When a valve opens, its greased 20 mm stem rises out of the top of the handwheel. It needs a cover that keeps out dirt and hose water. Heights are from the upper face of the nut that holds the wheel.

- A bronze sleeve with an M30x1.5 thread stands 10.9 mm out of that nut.
- The open stem reaches 75 mm up.
- The cover should also lock the nut, so that it cannot work loose.
- A push-in plug, 13 mm deep, will close the top.
- The whole must end less than 225 mm up.
- It carries no load but knocks. It turns with the wheel.
- Low cost is wanted, at 1,500 a year.

Standard 1 inch pipe, 33.7 × 2.9 mm, fits this thread almost as it comes. Its bore of 27.9 mm is just under the thread's core, so one light boring cut prepares it. That makes a sawn piece of S235 pipe a cheap cover.

The thread is 15 mm long, more than the sleeve's 10.9 mm, so the tube's end face comes down hard on the nut and locks it. The wall beside the thread is still 1.85 mm.

The bore leaves about 4 mm all round the stem. At 152 mm long, the tube keeps 64 mm free between the open stem and the plug, and stays well below the height limit.

Red powder coat protects the outside. The thread is masked, and the inside stays bare steel. The stem never touches it, so the stem's grease does not guard it from rust: the bore must be brushed with grease, up to where the plug will sit, before the tube is screwed on.

CAD program (CadQuery, mm):

```python
"""Stem tube. Screws onto the stem nut and locks the wheel nut."""

import cadquery as cq

FINE_D = 30
FINE_PITCH = 1.5
TUBE_D, TUBE_WALL, TUBE_L = 33.7, 2.9, 152  # 1 inch pipe
TUBE_THREAD_L, TUBE_RUN_OUT = 15, 3

bore, minor, bored = TUBE_D - 2 * TUBE_WALL, FINE_D - FINE_PITCH, TUBE_THREAD_L + TUBE_RUN_OUT
tube = (
    cq.Workplane("XY")
    .circle(TUBE_D / 2)
    .circle(bore / 2)
    .extrude(TUBE_L)
    .cut(cq.Workplane("XY").circle(minor / 2).extrude(bored))
    .cut(cq.Workplane("XY").circle(FINE_D / 2).extrude(TUBE_THREAD_L))
)

result = tube
```
